A prosthetic knee's rotor hangs between two ball bearings, one on each side, and needs a stub axle at each: 24 a year.

Take the floor of the rotor's socket as zero and measure outward. The socket is 17 mm across and 6 mm deep, with an M6 thread behind its floor. The bearing, 17 mm bore and 7 mm wide, lies from 7.5 to 14.5 mm. Its outer ring is held by a flange on the outside of the frame. The axle must keep the rotor from drifting sideways. On one side of the knee the outer end carries an encoder magnet, 12 mm across and 2 mm thick; the sensor's housing begins at 16.5 mm.

The radial load is 3.1 kN per bearing with the wearer's weight centred; allow 3.7 kN for weight to one side. The knee swings through 120° in sweat-damp indoor air. The bearing is pressed on at the bench, and the axle then has to slide into the rotor by hand.

One diameter has to serve two fits: sliding in the rotor, tight in the bearing. The first 7.5 mm are therefore turned to 16.97 mm and the rest to 17.005 mm, both in one chucking so that they run true. Stainless 303 machines well and needs only passivating.

A flange of 20 mm, 1.2 mm thick, lies outside the inner ring. With one axle on each side, the rotor is held both ways.

An M6 cap screw down the middle clamps the axle to the socket's floor. Its head sits in a 10.5 mm well, so the magnet can lie in its own 2 mm recess above it, flush with the end at 15.7 mm. That leaves 0.8 mm to the sensor.

The weakest section is the start of the well, 4.5 mm from the bearing's middle. There 3.7 kN × 4.5 mm on a 17 mm tube with a 10.5 mm bore gives about 40 MPa.

CAD program (build123d, mm):

```python
"""Knee axle."""

from build123d import *

CHEEK_OUT = 38
KNEE_BEARING, KNEE_FLANGE = (17, 30, 7), (32.5, 1.5)
LEAD_IN = 0.4
FIT = 0.03
SHAFT_PRESS = 0.005
ROTOR_OUT = 31
AXLE_PILOT, AXLE_FLANGE, AXLE_BORE, AXLE_WELL = 6, (20, 1.2), 6.5, (10.5, 9.2)
MAGNET = (12, 2)


def turned(points, axis=Axis.Z):
    """A round body from its outline of (radius, distance along the axis)."""
    plane = Plane(axis.position, z_dir=axis.direction)
    return Solid.revolve(Face(Wire.make_polygon([plane.from_local_coords((r, 0, h)) for r, h in points])), 360, axis)


AXLE_LENGTH = CHEEK_OUT + KNEE_FLANGE[1] - ROTOR_OUT + AXLE_PILOT  # under the flange
AXLE_END = AXLE_LENGTH + AXLE_FLANGE[1]
AXLE_SEAT = AXLE_LENGTH - KNEE_BEARING[2]

r, pilot, flange, well, magnet = (KNEE_BEARING[0] + SHAFT_PRESS) / 2, (KNEE_BEARING[0] - FIT) / 2, AXLE_FLANGE[0] / 2, AXLE_WELL[0] / 2, MAGNET[0] / 2 + 0.05
with BuildPart() as axle:
    add(turned([(AXLE_BORE / 2, 0), (pilot - LEAD_IN, 0), (pilot, LEAD_IN), (pilot, AXLE_SEAT), (r, AXLE_SEAT + LEAD_IN), (r, AXLE_LENGTH), (flange, AXLE_LENGTH), (flange, AXLE_END),
                (magnet, AXLE_END), (magnet, AXLE_END - MAGNET[1]), (well, AXLE_END - MAGNET[1]), (well, AXLE_END - AXLE_WELL[1]), (AXLE_BORE / 2, AXLE_END - AXLE_WELL[1])]))

result = axle.part
```
